Datum: plate centre, x to the robot's left, y aft; polar positions from the heading toward x.

- Carries a robot's fogger, about 26 kg full, and its upper body.
- Four posts below, M6: (±132, ±24).
- Six fogger dowels, threaded M4, from below: radius 170, at 30, 90, 150, 210, 270, 320°.
- Neck spine, threaded M4, from below: (±54, −203), (±54, −133); its folded feet vary sideways.
- Shoulder brackets, threaded M4, from below: (±199.3, −84.7), (±200.3, −68.7).
- Shell brackets, M4 from above: (±92, ±184), (±108, ±184).
- Speaker brackets, M4 from above: radius 214.3, at ±40.3°, ±46.7°.
- Light ring, M4 from below: radius 226.5, at ±15, ±80, ±100, ±165°. Its rib starts at radius 236.
- Cable post spigot, 40 mm: (0, 150). Drain pipe, 32 mm: (85, 85).
- A scanner turns 9 mm below the front.
- 100 N push at the head, 0.7 m up.
- Damp. 1,000 yearly.

Nearly everything here is a hole in the right place, so the part is a flat disc, laser cut from S235. One cut sets all positions together, and there are no bends or welds to pull it out of flat.

At 4 mm it is thick enough for M4 threads of over five turns, so shell brackets, speaker brackets and light ring need no nuts. Dowels and shoulder brackets have threads of their own and get 4.5 mm clearance holes. The spine's four holes are slots, 5.5 mm across the robot, which take up the spread of its folded feet.

The radius is 232 mm: 3.5 mm of steel stays outside the ring's threads, and 4 mm of air inside its rib. Spigot and pipe pass with 0.8 and 1 mm to spare.

The front overhangs the posts and sinks under load. I estimate well under the 9 mm above the scanner, to be tested. Powder coat keeps damp off, with the threads masked.

The model, in build123d:

```python
"""Deck plate. Its underside lies on z = 0; DECK_Z and DECK_TOP are heights in the robot."""

import math
from build123d import *

WALL = 3.0
SLOT_W, SLOT_L = 4.5, 5.5  # for M4 into the spine's feet; long across the robot, to take up their spread
M6_CLEAR = 6.6
PLATE_T = 4.0
DECK_R, DECK_Z = 232.0, 310.0
DECK_TOP = DECK_Z + PLATE_T
POSTS = [(x, y) for x in (-132.0, 132.0) for y in (-24.0, 24.0)]  # they leave the lidar 270 degrees
DUCT_Y = 150.0
DUCT_SPIGOT = 40.0
PIPE_AT = (85.0, 85.0)
PIPE_D = 32.0
BRACKET_FEET = [(-8.0, 15.0), (8.0, 15.0)]
SPINE_Y = -218.0
SPINE_FEET = [(x, y) for x in (-54.0, 54.0) for y in (15.0, 85.0)]
RING_SCREW_R, RING_SCREWS = 226.5, (-80.0, -15.0, 15.0, 80.0)
SIDE_DRAFT = 1.5
NECK_Y, SHOULDER_X, SHOULDER_Z, SHOULDER_ANGLE = -200.0, 185.0, 432.0, 23.5
SPEAKER_AZ = 43.5
SPEAKER_R = 229.0
SPEAKER_FEET = [(-12.0, 15.0), (12.0, 15.0)]
TIE_X = 204.0
TIE_Y = -77.0
TIE_REACH = 18.0
FIX_X = 100.0
FIX_Y = 199.0
DOWEL_R = 170.0
DOWELS = (30.0, 90.0, 150.0, 210.0, 270.0, 320.0)


def polar(az, r, z=0.0):
    """The point az degrees round from the heading, toward +X."""
    return Vector(r * math.sin(math.radians(az)), -r * math.cos(math.radians(az)), z)


def turned(az):
    return Rot(0, 0, az)


def discs(plane, d, places=((0, 0),)):
    """A sketch of circles."""
    with BuildSketch(plane) as sketch:
        with Locations(*[tuple(p)[:2] for p in places]):
            Circle(d / 2)
    return sketch.sketch


def pads(plane, w, h, r, places=((0, 0),)):
    """A sketch of rectangles with corners of radius r; r of half the width gives slots."""
    with BuildSketch(plane) as sketch:
        with Locations(*places):
            if r >= min(w, h) / 2:
                SlotOverall(max(w, h), min(w, h), rotation=0 if w > h else 90)
            elif r:
                RectangleRounded(w, h, r)
            else:
                Rectangle(w, h)
    return sketch.sketch


def side_growth(y):
    """How much shoulders, neck and head have grown by their draft at that y."""
    return (y - NECK_Y) * math.tan(math.radians(SIDE_DRAFT))


def shoulder_z(x, y=0.0, depth=0.0):
    a = math.radians(SHOULDER_ANGLE)
    return SHOULDER_Z - (x - SHOULDER_X) * math.tan(a) + (side_growth(y) - depth) / math.cos(a)


def tie_plane(side):
    """The shoulder's face at its screw."""
    a = math.radians(SHOULDER_ANGLE)
    return Plane((side * TIE_X, TIE_Y, shoulder_z(TIE_X, TIE_Y)), z_dir=(side * math.sin(a), -math.tan(math.radians(SIDE_DRAFT)), math.cos(a)))


RING_SCREW_PLACES = [polar(az + half, RING_SCREW_R) for half in (0, 180) for az in RING_SCREWS]
SIDES = [turned(0), turned(180)]  # the robot's left (+X), then its right
DECK_BRACKETS = [half * Pos(x, -FIX_Y, DECK_TOP) for half in SIDES for x in (-FIX_X, FIX_X)]
SPEAKER_BRACKETS = [turned(az) * Pos(0, -SPEAKER_R, DECK_TOP) for az in (-SPEAKER_AZ, SPEAKER_AZ)]
TIE_NORMAL = tie_plane(1).z_dir
TIE_SKEW = math.degrees(math.atan2(-TIE_NORMAL.Y, TIE_NORMAL.X))
TIE_SEAT = tie_plane(1).offset(-WALL).origin
TIE_BRACKETS = [Pos(s * TIE_SEAT.X, TIE_SEAT.Y, DECK_TOP) * turned(-s * (90 + TIE_SKEW)) * Pos(0, -TIE_REACH, 0) for s in (-1, 1)]


def feet(places, holes):
    """Where the holes of brackets at these places lie."""
    return [(place * Pos(*hole)).position for place in places for hole in holes]


with BuildPart() as part:
    with BuildSketch():
        Circle(DECK_R)
        add(discs(Plane.XY, DUCT_SPIGOT + 0.8, [(0, DUCT_Y)]), mode=Mode.SUBTRACT)
        add(discs(Plane.XY, M6_CLEAR, POSTS), mode=Mode.SUBTRACT)
        add(discs(Plane.XY, PIPE_D + 1, [PIPE_AT]), mode=Mode.SUBTRACT)
        from_below = [polar(az, DOWEL_R) for az in DOWELS] + feet(TIE_BRACKETS, BRACKET_FEET)
        add(discs(Plane.XY, 4.5, from_below), mode=Mode.SUBTRACT)
        add(pads(Plane.XY, SLOT_L, SLOT_W, SLOT_W, [(x, SPINE_Y + y) for x, y in SPINE_FEET]), mode=Mode.SUBTRACT)  # slots: four bends lie between the spine's feet
        add(discs(Plane.XY, 4, RING_SCREW_PLACES + feet(DECK_BRACKETS, BRACKET_FEET) + feet(SPEAKER_BRACKETS, SPEAKER_FEET)), mode=Mode.SUBTRACT)
    extrude(amount=PLATE_T)

result = part.part
```
